The last bending link of a 20 kg robot. It swings ±115° between a fork's cheeks and holds two mitre gears. Origin at the wrist centre; x to the tool, y along the swing axis.

- Cheeks at y ±54.5; the fork's back at x −66, scooped to a 54 mm radius round the neck's axis at both ends of the swing
- Near side: bearing ring Ø100, y −45 to −35, with a Ø100 × 6 seal outside it
- Reducer cup: seat y −34.2, Ø20 spigot, eight M6 on 30
- Far side: stub shaft, spigot Ø38 reaching in to y 28, face y 52, six M4 on 49
- Front: face x 121, spigot Ø92 × 6, eight M4 on 103
- Gears 32 across, whose axes meet at the origin; a Ø38 bearing tube reaches in from the front to x 27.5
- Grease inside, with an inlet and an outlet plug, M10 × 1
- 6 mm zero groove on top, at x 7.5
- 178 N m peak; seats to grip up to 80 °C
- 300 a year

Two crossing axes give two crossing cylinders: a barrel 118 mm across on the swing axis and a 102 mm neck towards the tool, which widens to 114 mm at the front face. I sand-cast this in heat-treated A356 on one core, because weight here loads every joint behind it.

The barrel is 104 mm long, which leaves 2.5 mm to each cheek. A 12 mm floor divides the reducer's side from the gear room and takes the M6 threads; towards the tool the front bore thins it to about 6 mm, at the corner of the bearing seat. The neck's wall is 8 mm where the bore is widest.

Aluminium grows away from a steel ring when warm: over 60 K a 100 mm seat opens by about 0.057 mm. I bore it 0.06 mm under size, so it only just grips a ring of full size at 80 °C. But a ring may be 0.015 mm smaller, and is then 0.012 mm loose at that heat, with the bore's own tolerance on top: by its press alone the seat misses the 80 °C. So the bearing's ring is also bonded in, with a high-strength retaining compound rated to 150 °C. It is spread thinly on the ring before this goes into the warmed housing, and what squeezes out is wiped off before the seal follows. At the wide end of R7 the bore is only 0.038 mm under size, and a small ring would be 0.034 mm loose: to stretch the 3 mm thick ring by that much, the film pulls with about 4 MPa. Such compounds hold some 25 MPa in shear on steel, which leaves ample room for aluminium and heat. A worn ring no longer draws out, so the housing is changed with it. Bearing and seal share that bore.

The grease plugs sit above and below on spot faces, so one vents while the other fills.

The model, in build123d:

```python
"""Wrist housing."""

import math
from functools import cache
from types import SimpleNamespace as Sizes
from build123d import *

STOCK = 3  # on cast faces that are machined
LEAD_IN = 0.8  # chamfer of seats and pilots
DRILL_POINT = 140
HOUSING_PRESS = 0.06  # R7; the bearing's ring is also bonded in, as the press alone can let go at 80 C
PLUG_SEAT = 20  # spot face
ZERO_WIDTH = 6  # an axis stands at zero when a gauge of this size fits the groove or hole in both of its links
PITCH = {3: 0.5, 4: 0.7, 5: 0.8, 6: 1, 8: 1.25, 10: 1.5, 12: 1.75, 16: 2}
TAP_DRILL = {3: 2.5, 4: 3.3, 5: 4.2, 6: 5, 8: 6.8, 10: 8.5, 12: 10.2, 16: 14}
UP = (0, 0, 1)
DOWN = (0, 0, -1)
NEAR = (0, -1, 0)
FAR = (0, 1, 0)
FRONT = (1, 0, 0)


def spot(x, y, z, out):
    """A place on a face; its z points out of the metal."""
    return Location(Plane((x, y, z), x_dir=(0, 1, 0) if out[0] else (1, 0, 0), z_dir=out))


def polar(r, angle):
    return r * math.cos(math.radians(angle)), r * math.sin(math.radians(angle))


def ring(face, pcd, count, start=0):
    """Places evenly round a bolt circle."""
    return [face * Pos(*polar(pcd / 2, start + 360 * k / count)) for k in range(count)]


def zero_mark(floor, turn, length, depth):
    """A groove that starts at that place on its floor and runs towards turn."""
    return Sizes(floor=floor * Rot(0, 0, turn), length=length, depth=depth)


J5_SET = Sizes(ring=85, thick=10, pcd=75, count=12, teeth=63.5, cup=21.8, boss=40, boss_thick=5, bore=20, boss_pcd=30, screw=6, hub=13, hub_z=12, ratio=80,
               rated=82, peak=178)
J5_GAUGE_X = 7.5
WRIST_R, WRIST_SIDE, WRIST_NECK_R = 59, 52, 51
NOSE_R, NOSE_X, NOSE_CONE = 57, (107, 121), 9
WRIST_ROOM_R, WRIST_ROOM_SIDE, WRIST_BORE, NOSE_PILOT = 48, (22, 27), 86, 92  # the room's sides: near and far
MAIN_BEARING = (80, 100, 10)
SPLINE_Y = 56  # the J5 circular spline's seat, from the middle
CUP_Y = SPLINE_Y - J5_SET.cup
BEARING_Y = 35  # the main bearing's inner side
CUP_FACE, TRUNNION_FACE = spot(0, -CUP_Y, 0, NEAR), spot(0, WRIST_SIDE, 0, FAR)
BEARING_FACE, WRIST_FACE, CUP_ROOM = spot(0, -WRIST_SIDE, 0, NEAR), 2 * WRIST_R + 8, MAIN_BEARING[1] - 7
CUP_HOLES = ring(CUP_FACE, J5_SET.boss_pcd, 8)
TRUNNION_SPIGOT, TRUNNION_PCD = 38, 49
TRUNNION_HOLES = ring(TRUNNION_FACE, TRUNNION_PCD, 6, 30)
NOSE_FACE, NOSE_PCD = spot(NOSE_X[1], 0, 0, FRONT), 103
NOSE_HOLES = ring(NOSE_FACE, NOSE_PCD, 8, 22.5)
WRIST_FILL = [spot(0, 0, -WRIST_R + 2, DOWN), spot(0, 0, WRIST_R - 2, UP)]  # inlet and outlet of the bevel gears' grease
WRIST_ZERO = zero_mark(spot(J5_GAUGE_X, -44, WRIST_R - 3, UP), -90, 12, 3)


class Bore(BasePartObject):
    """A flat-bottomed hole or seat, down from each place, with a lead-in."""

    def __init__(self, d, depth, lead=0.0, above=0.0, mode=Mode.ADD):
        mouth = [(d / 2, -lead), (d / 2 + lead, 0)] if lead else []
        super().__init__(turned([(0, -depth), (d / 2, -depth), *mouth, *([(d / 2 + lead, above)] if above or not lead else []), (0, above)]), mode=mode)


class Drilled(BasePartObject):
    """A blind hole that ends in the drill's point; reamed: its size and depth after reaming."""

    def __init__(self, d, depth, reamed=None, mode=Mode.ADD):
        point = d / 2 / math.tan(math.radians(DRILL_POINT / 2))
        mouth = [(d / 2, -reamed[1]), (reamed[0] / 2, -reamed[1]), (reamed[0] / 2, 0)] if reamed else [(d / 2, 0)]
        super().__init__(turned([(0, -depth - point), (d / 2, -depth), *mouth, (0, 0)]), mode=mode)


class Tapped(Drilled):
    """A blind thread, drilled three pitches deeper."""

    def __init__(self, d, depth):
        super().__init__(TAP_DRILL[d], depth + 3 * PITCH[d], (d, depth))


def zero_groove(mark):
    with BuildSketch() as floor:
        with Locations((mark.length / 2, 0)):
            SlotCenterToCenter(mark.length, ZERO_WIDTH)
    return mark.floor * Solid.extrude(floor.sketch.face(), (0, 0, mark.depth + 1))


def half_section(points, rounds=()):
    """A face in the XZ plane from (radius, z) points; rounds: (index of a point, radius)."""
    face = Face(Wire.make_polygon([(r, 0, z) for r, z in points]))
    for k, radius in rounds:
        face = face.fillet_2d(radius, [face.vertices().sort_by_distance((points[k][0], 0, points[k][1]))[0]])
    return face


def turned(points, rounds=()):
    return Solid.revolve(half_section(points, rounds), 360, Axis.Z)


def barrel(x, z, points, rounds=()):
    """A body of revolution about a line along y, from (radius, y) points."""
    return spot(x, 0, z, FAR) * turned(points, rounds)


@cache
def wrist_outside():
    side, (start, end) = WRIST_SIDE + STOCK, NOSE_X
    with BuildPart() as wrist:
        add(barrel(0, 0, [(0, -side), (WRIST_R, -side), (WRIST_R, side), (0, side)]))
        add(Rot(0, 90, 0) * turned([(0, 0), (WRIST_NECK_R, 0), (WRIST_NECK_R, start - NOSE_CONE), (NOSE_R, start), (NOSE_R, end + STOCK), (0, end + STOCK)], [(2, 3), (3, 2)]))
        fillet(wrist.edges(Select.NEW), 3)
    return wrist.part


@cache
def wrist_room():
    with BuildPart() as room:
        near, far = WRIST_ROOM_SIDE
        add(barrel(0, 0, [(0, -near), (WRIST_ROOM_R, -near), (WRIST_ROOM_R, far), (0, far)], [(1, 8), (2, 8)]))
        add(Rot(0, 90, 0) * turned([(0, 20), (23, 20), (27, 50), (WRIST_BORE / 2, 70), (WRIST_BORE / 2, 165), (0, 165)], [(3, 20)]))
        with Locations(TRUNNION_FACE):
            Bore(TRUNNION_SPIGOT - 2 * STOCK, 30, above=32)
    return room.part


with BuildPart() as wrist:
    add(wrist_outside())
    add(wrist_room(), mode=Mode.SUBTRACT)
    split(bisect_by=Plane(NOSE_FACE), keep=Keep.BOTTOM)
    with BuildPart(mode=Mode.SUBTRACT):  # seats and holes
        with Locations(BEARING_FACE, TRUNNION_FACE):
            Bore(WRIST_FACE, 0, above=8)
        with Locations(BEARING_FACE):
            Bore(MAIN_BEARING[1] - HOUSING_PRESS, WRIST_SIDE - BEARING_Y, LEAD_IN)
            Bore(CUP_ROOM, WRIST_SIDE - CUP_Y)
        with Locations(CUP_FACE):
            Bore(J5_SET.bore, 16, 0.5)
        with Locations(TRUNNION_FACE):
            Bore(TRUNNION_SPIGOT, 26, LEAD_IN)
        with Locations(NOSE_FACE):
            Bore(NOSE_PILOT, 7, LEAD_IN)
        with Locations(CUP_HOLES):
            Bore(J5_SET.screw, 16)
        with Locations(TRUNNION_HOLES + NOSE_HOLES):
            Tapped(4, 9.2)
        with Locations(WRIST_FILL):
            Bore(PLUG_SEAT, 0, above=4)
            Bore(10, 14)
        add(zero_groove(WRIST_ZERO))

result = wrist.part
```
